- Distance piece between a motor adapter and a gearbox cover, 32 mm apart.
- z = 0: adapter's face, with a 110 bore. z = 32: cover's face, with a spigot of 109.9 x 4.
- Four M8 screws on a 134 circle run through all three pieces and clamp them.
- At assembly it is pushed over a shaft clamp that is already fitted. That clamp is 90 in diameter, and its screw head reaches 46.1 from the axis.
- It carries the motor: 50 kg, centred 293 mm behind z = 0, and 114 Nm at worst.
- The cover is 152 across; stay within 170.
- The whole unit has a mass limit. Dust and coolant mist outside.
- 200 a year.

The neck only keeps two registers in line and is squeezed between them, so light 6061 aluminium will do. It is turned on both sides, drilled and anodised against the mist.

A 109.9 spigot, 4 long, centres it in the adapter. At the other end a 110 recess, 5 deep, takes the cover's spigot with 1 mm to spare, so the flat faces meet and not the spigot's end.

The bore between is 96. That passes the clamp's screw head with 1.9 mm to spare, so the neck can go on after the clamp. The outside is 155, which leaves 6 mm of wall outside the four 9 mm screw holes.

The motor's weight bends the joint at the cover, the worse of the two, with 50 x 9.81 x (0.293 + 0.032) = 159 Nm. On a 134 circle that adds about 1.2 kN to the most loaded screw, which is little for an M8.

The model, in build123d:

```python
"""Adapter neck."""

import math
from collections import namedtuple
from build123d import *

Step = namedtuple("Step", "d to edge pitch cone groove")
Section = namedtuple("Section", "start outside inside blends", defaults=[(), ()])  # blends: rounded inside corners, as (diameter, z, radius)
HoleSize = namedtuple("HoleSize", "d depth pitch through reamed head head_depth", defaults=[0, False, False, 0, 0])
EDGE = 0.5  # chamfer on turned edges and at the mouths of tapped and reamed holes
LEAD_IN = 1  # chamfer on spigots, seats and shaft ends
LARGE_SPIGOT_PLAY = 0.1
DRILL_POINT = 140


def step(d, to, edge=EDGE):
    """A diameter of a turned piece, and the z at which it ends."""
    return Step(d, to, edge, 0, False, False)


def seat(d, to):
    return step(d, to, LEAD_IN)


ADAPTER_L = 93
NECK_L = 32
ADAPTER_BORE = 110
ADAPTER_CIRCLE = 134
ADAPTER_HOLE = HoleSize(9, ADAPTER_L, through=True, head=14, head_depth=28)
NECK_D = 155
NECK_BORE = 96
NECK_SPIGOT = 4
NECK = Section(-NECK_SPIGOT, [seat(ADAPTER_BORE - LARGE_SPIGOT_PLAY, 0), step(NECK_D, NECK_L)], [step(NECK_BORE, NECK_L - NECK_SPIGOT - 1), seat(ADAPTER_BORE, NECK_L)])
NECK_HOLE = HoleSize(ADAPTER_HOLE.d, NECK_L, through=True)


def side_of(start, steps, way):
    """Corners (r, z) along the outside (way 1) or the bore (way -1), with the projecting edges chamfered."""
    points, z = [], start
    for k, s in enumerate(steps):
        before, after = steps[k - 1] if k else None, steps[k + 1] if k + 1 < len(steps) else None
        ends = []
        for other in (before, after):
            height = math.inf if other is None else way * (s.d - other.d) / 2
            plain = s.cone or height <= 0 or other is not None and (other.cone or other.groove and not s.pitch and height < 3)
            ends.append(0 if plain else min(s.edge, height))
        r = s.d / 2
        if not s.cone:
            points += [(r - way * ends[0], z), (r, z + ends[0])]
        points += [(r, s.to - ends[1]), (r - way * ends[1], s.to)]
        z = s.to
    return [p for k, p in enumerate(points) if not k or math.dist(p, points[k - 1]) > 1e-6]


def half_section(section):
    """The sketch that a turned piece is revolved from."""
    outside = side_of(section.start, section.outside, 1)
    inside = side_of(section.start, section.inside, -1) or [(0, section.start)]
    if inside[-1][1] < outside[-1][1]:
        inside += [(0, inside[-1][1])] * (inside[-1][0] > 0) + [(0, outside[-1][1])]
    face = Face(Wire.make_polygon(outside + inside[::-1]))
    for d, z, radius in section.blends:
        face = face.fillet_2d(radius, [face.vertices().sort_by_distance((d / 2, z, 0))[0]])
    return Plane.XZ * face


def sketch_of(*corners):
    return Plane.XZ * Face(Wire.make_polygon(corners))


def drilled_depth(hole):
    """How far the drill's full diameter goes: past a blind thread or reamed hole, for the tool's lead."""
    return hole.depth + (0 if hole.through else 2 * hole.pitch + hole.reamed)


def drill_size(hole):
    """The nearest stock drill, in steps of 0.05."""
    return round(20 * (hole.d - hole.pitch - 0.2 * hole.reamed + 0.05 * (hole.pitch == 1.25) - 0.05 * (hole.pitch == 1.75))) / 20


def point_length(d):
    return d / 2 / math.tan(math.radians(DRILL_POINT / 2))


class Drilled(BasePartObject):
    """A drilled, reamed or tapped hole with its counterbore, going down from each location."""

    def __init__(self, hole, flat=False):
        r, core, mouth = hole.d / 2, drill_size(hole) / 2, EDGE * bool(hole.pitch or hole.reamed)
        corners = [(0, 0)] + [(hole.head / 2, 0), (hole.head / 2, -hole.head_depth)] * bool(hole.head)
        corners += [(r + mouth, -hole.head_depth), (r, -hole.head_depth - mouth), (r, -hole.depth)]
        if hole.through or flat:
            corners += [(0, -hole.depth)]
        else:
            corners += [(core, -hole.depth), (core, -drilled_depth(hole)), (0, -drilled_depth(hole) - point_length(2 * core))]
        corners = [p for k, p in enumerate(corners) if not k or p != corners[k - 1]]
        super().__init__(Solid.revolve(sketch_of(*corners), 360, Axis.Z), mode=Mode.SUBTRACT)


def polar(circle, count, first=0):
    return [on_circle(circle, first + 360 * k / count) for k in range(count)]


def on_circle(circle, angle):
    return circle / 2 * math.cos(math.radians(angle)), circle / 2 * math.sin(math.radians(angle))


def on_front(z, *points):
    """Places on a face that looks toward +z, the cover's side."""
    return [Pos(x, y, z) for x, y in points]


ADAPTER_SCREWS = polar(ADAPTER_CIRCLE, 4)

with BuildPart() as neck:
    revolve(half_section(NECK), Axis.Z)
    with Locations(on_front(NECK_L, *ADAPTER_SCREWS)):
        Drilled(NECK_HOLE)

result = neck.part
```
